This part holds the servo that turns a small robot arm's base. Take the servo's output axis as the datum. Four M4 studs pass through the part at 0, 90, 180 and 270° on a 99.2 mm circle, with 6 mm hexagon posts tight against it above and below. The servo hangs underneath. Its 40 x 20 mm case is centred at x = -10 and rises through the part, and its 54.5 mm flange has 4.5 mm holes on 49 x 10 mm about the same centre. Gussets 1.4 mm wide stand 2.5 mm high on the flange's long centreline. The servo must be free to move 0.4 mm any way before it is tightened, because the driven side centres it. It reacts with up to 1.5 N m, indoors. We need 1,500 a year.

The servo's torque is 1.5 / 0.049 = 31 N at each end of the flange, in the plane of the plate, so flat 2 mm aluminium 5052-H32 is ample. It is laser-cut with all its holes in one setting, which keeps the servo's pattern true to the posts, and then anodised.

The window is 41 x 21 mm, 0.5 mm clear of the case all round. A slot 2.2 mm wide runs through it for the gussets and leaves them 0.4 mm each side. The flange holes are 4.3 mm: an M4 screw has 0.15 mm of play there and 0.25 mm in the servo's own hole, which together give the 0.4 mm asked. Between slot and holes 1.75 mm of metal remains. The four post holes are also 4.3 mm, and the 120 mm outside leaves 8 mm beyond them.

CAD program (CadQuery, mm):

```python
"""Servo plate."""

import cadquery as cq

SHEET = 2  # thickness
CLEAR = {2: 2.2, 2.5: 2.7, 3: 3.2, 4: 4.3}  # close clearance holes, by thread
TABLE_D = 120
BEARING_OD = 95
RING_CIRCLE = BEARING_OD + 4.2  # of the M4 studs; higher up, screws in line with them centre a bearing of 95 mm outside diameter
SERVO_L, SERVO_W, SERVO_AXIS = 40, 20, 10
SERVO_MID = SERVO_AXIS - SERVO_L / 2
FLANGE_L = 54.5
FLANGE_PITCH = 49
FLANGE_ACROSS = 10
GUSSET_W = 1.4
WINDOW_PLAY = 1

plate = (
    cq.Workplane("XY")
    .circle(TABLE_D / 2)
    .polarArray(RING_CIRCLE / 2, 0, 360, 4)
    .circle(CLEAR[4] / 2)
    .extrude(SHEET)
)

servo = cq.Workplane("XY", origin=(SERVO_MID, 0, 0))

flange_holes = (
    servo.rarray(FLANGE_PITCH, FLANGE_ACROSS, 2, 2)
    .circle(CLEAR[4] / 2)
    .extrude(SHEET, combine=False)
)

# window for the case and its gussets
window = (
    cq.Workplane("XY", origin=(SERVO_MID, 0, 0))
    .rect(SERVO_L + WINDOW_PLAY, SERVO_W + WINDOW_PLAY)
    .extrude(SHEET)
    .edges("|Z")
    .fillet(1)
)
gussets = (
    cq.Workplane("XY", origin=(SERVO_MID, 0, 0))
    .slot2D(FLANGE_L, GUSSET_W + 0.8)
    .extrude(SHEET)
)

result = plate.cut(flange_holes).cut(window).cut(gussets)
```
